At the end of each arm of a six-rotor drone a housing carries the motor. It holds the arm's tube from below; this piece closes over the tube from above.

Datum: the rotor axis at the height of the tube's axis, x outward.
- Tube: 35 mm outside, 2 mm wall, ending at x = −52. It must be gripped, not just covered.
- Housing: flat top at the height of the tube's axis, 54 mm wide, starting at x = −94. M3 threads at x = −87 and −78, 23.3 mm to each side.
- The motor's mount, 6 mm high, begins at x = −47.6.
- Folded blades pass at least 40 mm above the axis.
- The rotor lifts with 150 N at x = 0.
- Spray must be kept from running into the tube's end.
- 12,000 a year.

The lift tries to tip the housing about the tube's end. With 42 mm of tube in the clamp, the cap is pulled upward at its inner edge by 150 x 52 / 42 = 186 N. The screws stand close to that edge.

I make it a die casting in A380, painted. It is a half sleeve of 40 mm outside on a 5.4 mm flange, which leaves a 2.5 mm wall round the tube. The seat comes from the core, and the four holes are cored at 3.8 mm with draft, so nothing is machined.

The underside stops 0.6 mm above the housing. The screws therefore squeeze the tube before the two castings can meet, even on a tube slightly under size. At x = −52 the seat closes in a shallow cone, which covers the tube's end, and the cap finishes at −48, 0.4 mm short of the motor's mount. Two shallow slots cross the top.

The cap alone sheds spray from above but doesn't keep it out: the 0.6 mm slit under the flange leads to the tube's end, and the 0.4 mm joint at the mount opens 4 mm beyond it. I have both filled with neutral-cure silicone, which doesn't attack the aluminium. The slit is filled after the cap's screws are tight, so that the silicone takes none of their squeeze: along both sides, and at the inner end on over the top of the tube. The joint is filled once the mount is in place and before the motor goes on. The motor follows while the silicone is still soft, as its screws also draw the mount down. Whoever takes the cap off later must cut the silicone and renew it.

CAD program (FreeCAD, mm):

```python
"""Tube cap."""

import math
import FreeCAD as App
import Part
from FreeCAD import Vector

TUBE_D = 35
POD_TOP = 6
NECK_X, NECK_HALF, TUBE_END, CAP_END = -94, 27, -52, -48
NECK_SLOTS = (-76, -62)
NECK_SCREWS = [(x, y) for x in (-87, -78) for y in (-23.3, 23.3)]
X = Vector(1, 0, 0)
Y = Vector(0, 1, 0)


def tan(degrees):
    return math.tan(math.radians(degrees))


def prism(x0, x1, half_width, start, end, lean):
    """A block from start to end in height, its two x sides drafted by lean degrees."""
    inset = (end - start) * tan(lean)
    profile = Part.makePolygon([
        Vector(x0, -half_width, start),
        Vector(x1, -half_width, start),
        Vector(x1 - inset, -half_width, end),
        Vector(x0 + inset, -half_width, end),
        Vector(x0, -half_width, start),
    ])
    return Part.Face(profile).extrude(Y * (2 * half_width))


POD_GAP = 0.6  # the cap stands clear of the housing, so that the screws squeeze the tube; silicone fills the slit once they are tight


def pod_plan(z):
    """Outline of the flange at height z, with a draft of 2 degrees from z = 0."""
    inset = z * tan(2)
    x0, x1, y1 = NECK_X + inset, CAP_END - inset, NECK_HALF - inset
    cx, cy = NECK_X + 5, NECK_HALF - 5  # centre of the corner rounding
    d = (5 - inset) * math.sqrt(0.5)
    edges = [
        Part.LineSegment(Vector(x1, -y1, z), Vector(x1, y1, z)),
        Part.LineSegment(Vector(x1, y1, z), Vector(cx, y1, z)),
        Part.Arc(Vector(cx, y1, z), Vector(cx - d, cy + d, z), Vector(x0, cy, z)),
        Part.LineSegment(Vector(x0, cy, z), Vector(x0, -cy, z)),
        Part.Arc(Vector(x0, -cy, z), Vector(cx - d, -cy - d, z), Vector(cx, -y1, z)),
        Part.LineSegment(Vector(cx, -y1, z), Vector(x1, -y1, z)),
    ]
    return Part.Wire([edge.toShape() for edge in edges])


def pod_neck():
    """Feature: half a sleeve round the arm tube."""
    r = (TUBE_D + 5) / 2
    left, top, right = Vector(NECK_X, -r, 0), Vector(NECK_X, 0, r), Vector(NECK_X, r, 0)
    half_disc = Part.Wire([
        Part.Arc(left, top, right).toShape(),
        Part.LineSegment(right, left).toShape(),
    ])
    sleeve = Part.Face(half_disc).extrude(X * (CAP_END - NECK_X))
    inset = POD_GAP * tan(2)
    return sleeve.common(prism(NECK_X + inset, CAP_END - inset, 30, POD_GAP, 25, 2))


flange = Part.makeLoft([pod_plan(POD_GAP), pod_plan(POD_TOP)], True, True)
cap = flange.fuse(pod_neck()).removeSplitter()

# Tube bore with a conical end
bore = Part.Face(Part.makePolygon([
    Vector(NECK_X - 1, 0, 0),
    Vector(NECK_X - 1, 0, -TUBE_D / 2),
    Vector(TUBE_END, 0, -TUBE_D / 2),
    Vector(TUBE_END + 1.5, 0, 0),
    Vector(NECK_X - 1, 0, 0),
])).revolve(Vector(0, 0, 0), X, 360)
cap = cap.cut(bore)

for x, y in NECK_SCREWS:
    cap = cap.cut(Part.makeCone(3.8 / 2, 3.8 / 2 - POD_TOP * tan(2), POD_TOP, Vector(x, y, 0)))

for x in NECK_SLOTS:
    cap = cap.cut(prism(x - 1.5, x + 1.5, 8, TUBE_D / 2 + 1.6, TUBE_D, -5))

result = cap.removeSplitter()
Part.show(result)
```
